- Job: the left or right side of a cart's plinth, between the floor plate and the castor pads.
- Datum: the rear end. The floor plate above is 1,120 mm deep, its underside 50 mm above the pads' tops.
- Cross members meet the inner side, centred 50 mm from each end. A castor pad reaches 48 mm under the inner edge at each corner.
- A pallet sensor hangs below, 775 mm from the datum. Its two M4 screws are 24 mm apart on a line at 45° to the tube and come from underneath.
- End plates are welded over both ends, and the whole is later heated to about 200 °C.
- Worst load: half the cell's weight, 3.3 kN, taken at mid-span between pads 1,020 mm apart.
- 600 a year; one piece should serve both sides.

A standard rectangular tube fills the 50 mm between pads and floor with no forming, so this is 100 x 50 x 4 mm S235, sawn to 1,120 mm. It lies on its broad side, which gives the castor pads and the sensor a flat seat.

Under 3.3 kN at mid-span the moment is 3,300 x 1.02 / 4 = 842 N m. The section modulus is about 18 cm³, so the stress is about 47 MPa, even without help from the floor plate.

Two M4 threads in the underside hold the sensor. Their slanted pair looks the same after half a turn, so the sensor can face either way and the tube fits left and right.

With both ends welded shut, heating would build up pressure inside. A 5 mm hole in the underside, 620 mm from the rear end, lets the air out.

The model, in build123d:

```python
"""Plinth side tube. Its rear end lies at z = 0, z runs forward, and the underside faces -y."""

import math
from collections import namedtuple
from build123d import *

Thread = namedtuple("Thread", "pitch core clear head key sink")
METRIC = {
    3: Thread(0.5, 2.5, 3.4, 5.5, 2.5, 6.5),
    4: Thread(0.7, 3.3, 4.5, 7, 3, 7.5),
    5: Thread(0.8, 4.2, 5.5, 8.5, 4, 9.5),
    6: Thread(1, 5, 6.6, 10, 5, 11),
    8: Thread(1.25, 6.8, 9, 13, 6, 14),
    12: Thread(1.75, 10.2, 13.5, 18, 10, 20),
    16: Thread(2, 14, 17.5, 24, 14, 26),
}
BOLTS = 12  # in a bolt circle, unless a count is given
CART_WIDE, DECK_TOP, DECK_T = 940, 845, 20
CART_DEEP = 1100
PLINTH_WIDE, PLINTH_TOP = 980, 160
PLINTH_DEEP = CART_DEEP + 20
PLINTH_TUBE = (100, 50, 4)
FRAME_TUBE = (80, 80, 5)
SKIN_T = 2
RETURN_GAP = 2.5  # between the folded edge of a cart panel and its post: the welded frame holds 3 on its width, and both are coated
POST_AT = (CART_WIDE / 2 - SKIN_T - RETURN_GAP - FRAME_TUBE[0] / 2, CART_DEEP / 2 - SKIN_T - FRAME_TUBE[0] / 2)
SHOE_T = 10
FRAME_TOP = DECK_TOP - DECK_T
POST_LONG = FRAME_TOP - PLINTH_TOP - SHOE_T
SKIN_SCREWS_Z = (220, 493, 766)
SENSOR_Y, SENSOR_SCREWS, SENSOR_SLANT = -215, 24, 45  # the pallet sensors look aslant, and so meet a stringer's side however a pallet lies
Holes = namedtuple("Holes", "kind d spots z depth blind", defaults=(False,))


def polar(radius, angle):
    return radius * math.cos(math.radians(angle)), radius * math.sin(math.radians(angle))


def bolt_circle(diameter, count=BOLTS, start=0):
    return [polar(diameter / 2, start + 360 * k / count) for k in range(count)]


def drilled_depth(holes):
    """How far the drill's full diameter goes in a blind hole: past the thread, or past the reamed part."""
    return holes.depth + {"tap": 3 * METRIC[holes.d].pitch if holes.d in METRIC else 0, "ream": 1}.get(holes.kind, 0)


def drill(patterns, plane=Plane.XY):
    """Cuts hole patterns into the part that is being built."""
    for holes in patterns:
        r = holes.d / 2
        outline = [(0, 0), (r, 0), (r, -holes.depth), (0, -holes.depth)]
        if holes.blind and holes.kind != "sink":
            core = METRIC[holes.d].core / 2 if holes.kind == "tap" else r
            deep = drilled_depth(holes)
            outline[3:] = [*([(core, -holes.depth), (core, -deep)] if core < r else []), (0, -deep - 0.6 * core)]
        tool = Solid.revolve(Face(Wire.make_polygon([(x, 0, z) for x, z in outline])), 360, Axis.Z)
        add([plane * Pos(x, y, holes.z) * tool for x, y in holes.spots], mode=Mode.SUBTRACT)


def make_tube(section, length, holes=()):
    """A length of rectangular tube along z from 0; holes: (plane, patterns) pairs."""
    wide, high, wall = section
    with BuildPart() as tube:
        with BuildSketch():
            RectangleRounded(wide, high, 2 * wall)
            RectangleRounded(wide - 2 * wall, high - 2 * wall, wall, mode=Mode.SUBTRACT)
        extrude(amount=length)
        for plane, patterns in holes:
            drill(patterns, plane)
    return tube.part


def vent(section, length):
    """Lets the air out of a tube that is welded shut"""
    return Plane.XZ, [Holes("drill", 5, [(0, length / 2 + 60)], section[1] / 2, section[2])]


POST_TAPS = [Holes("tap", 5, [(0, z - PLINTH_TOP - SHOE_T) for z in SKIN_SCREWS_Z], FRAME_TUBE[0] / 2, FRAME_TUBE[2])]
SENSOR_TAPS = [Holes("tap", 4, [(x, PLINTH_DEEP / 2 - SENSOR_Y - y) for x, y in bolt_circle(SENSOR_SCREWS, 2, 90 + SENSOR_SLANT)], PLINTH_TUBE[1] / 2, PLINTH_TUBE[2])]
TUBES = {name: (section, length, [*holes, vent(section, length)]) for name, section, length, holes in (
    ("Plinth side tube", PLINTH_TUBE, PLINTH_DEEP, [(Plane.XZ, SENSOR_TAPS)]),
    ("Plinth cross tube", PLINTH_TUBE, PLINTH_WIDE - 2 * PLINTH_TUBE[0], []),
    ("Post", FRAME_TUBE, POST_LONG, [(Plane.YZ, POST_TAPS), (Plane((0, 0, 0), x_dir=(-1, 0, 0), z_dir=(0, 1, 0)), POST_TAPS)]),
    ("Side rail", FRAME_TUBE, 2 * POST_AT[1] - FRAME_TUBE[0], []),
    ("Cross rail", FRAME_TUBE, 2 * POST_AT[0] - FRAME_TUBE[0], []))}

result = make_tube(*TUBES['Plinth side tube'])
```
